We need the top of the rotor for a drone's outrunner motor, spinning at up to 7,800 rpm. Heights are from the motor's mounting face.

Below hangs a steel ring, bore 39.7 mm, outside 42.5 mm, top edge at 29 mm. Inside it go 14 magnets, each 14 mm tall and 6.9 mm wide, with their tops at 24 mm. Their spacing and height should not depend on the assembler's eye. The fixed stator, 35 mm across, ends at 24 mm and its winding at 26.5 mm.

A shaft is pressed in from above: 4.5 mm seat, 6.5 mm head standing on your top face at 32 mm. A spring washer, 6 mm across, bears on your underside at 28 mm. The propeller's adapter, 22 mm across and centred by the shaft's head, stands on the top face, held by two M3 screws 6.5 mm either side of the axis.

It passes 23 N of lift to the shaft's head and 0.6 N m from ring to adapter. The winding needs air.

The cap joins ring, shaft and adapter, so they must run on one axis. Skirt, spigot and shaft bore are turned in one chucking from 7075-T6, chosen for the short threads and the press fit.

The spigot is 39.68 mm, leaving 0.02 mm for the bond, and a lip stops the ring at 29 mm. Above the magnets' notches the bond is 5 mm tall. At 0.6 N m it carries about 30 N round its edge, very little for its area.

The skirt reaches down to 22 mm, outside the stator. Fourteen notches, 7 mm wide and 2 mm deep, are milled in its edge. Each takes the top of one magnet, fixes its pitch and stops it at 24 mm.

The web is 4 mm thick, which gives the adapter screws 4 mm of thread. The shaft bore is 4.48 mm for a press fit. Eight 6 mm vents let air out over the winding, and the crown tapers to 37 mm.

The model, in OpenSCAD:

```openscad
// Bell cap. z = 0 is the web's underside, 28 mm above the motor's mounting face.

$fn = 96;
eps = 0.01;

M3 = 3;
LEAD_IN = 0.3;
BOND_PLAY = 0.02;  // room for retaining compound
MOTOR_D = 42.5;
MOTOR_H = 32;
STATOR_Z = 10;
STATOR_H = 14;
POLES = 14;
RING_BORE = 39.7;
CAP_Z = 28;
CAP_SPIGOT = 1;
// a notch in the cap's skirt sets each magnet's pitch and height
SKIRT_BORE = 36.6;
NOTCH_W = 7;
NOTCH_DEEP = 2;
SKIRT_H = CAP_Z - STATOR_Z - STATOR_H + NOTCH_DEEP;
CAP_TOP_D = 37;
CAP_LAND = 1;
CAP_VENT_D = 6;
CAP_VENT_R = 14.6;
CAP_VENTS = 8;
SHAFT_TIGHT = 0.02;  // ground shaft in a reamed bore
SHAFT_SEAT = 4.5;
ADAPTER_SCREW_R = 6.5;
SCREW_ANGLE = 135;

bore = (SHAFT_SEAT - SHAFT_TIGHT) / 2;
spigot = (RING_BORE - BOND_PLAY) / 2;
high = MOTOR_H - CAP_Z;

// A turned piece's outline as (radius, height).
module half_section() {
    polygon([
        [bore, 0],
        [SKIRT_BORE / 2, 0],
        [SKIRT_BORE / 2, -SKIRT_H],
        [spigot - LEAD_IN, -SKIRT_H],
        [spigot, LEAD_IN - SKIRT_H],
        [spigot, CAP_SPIGOT],
        [MOTOR_D / 2, CAP_SPIGOT],
        [MOTOR_D / 2, CAP_SPIGOT + CAP_LAND],
        [CAP_TOP_D / 2, high],
        [bore + LEAD_IN, high],
        [bore, high - LEAD_IN]
    ]);
}

module web_holes() {
    for (i = [0 : CAP_VENTS - 1])
        rotate(i * 360 / CAP_VENTS)
            translate([CAP_VENT_R, 0])
                circle(d = CAP_VENT_D);
    for (a = [0, 180])
        rotate(SCREW_ANGLE + a)
            translate([ADAPTER_SCREW_R, 0])
                circle(d = M3);
}

module notches() {
    for (i = [0 : POLES - 1])
        rotate(i * 360 / POLES)
            translate([spigot, 0])
                square(NOTCH_W, center = true);
}

difference() {
    rotate_extrude()
        half_section();
    translate([0, 0, -eps])
        linear_extrude(height = high + 2 * eps)
            web_holes();
    translate([0, 0, -SKIRT_H - eps])
        linear_extrude(height = NOTCH_DEEP + eps)
            notches();
}
```
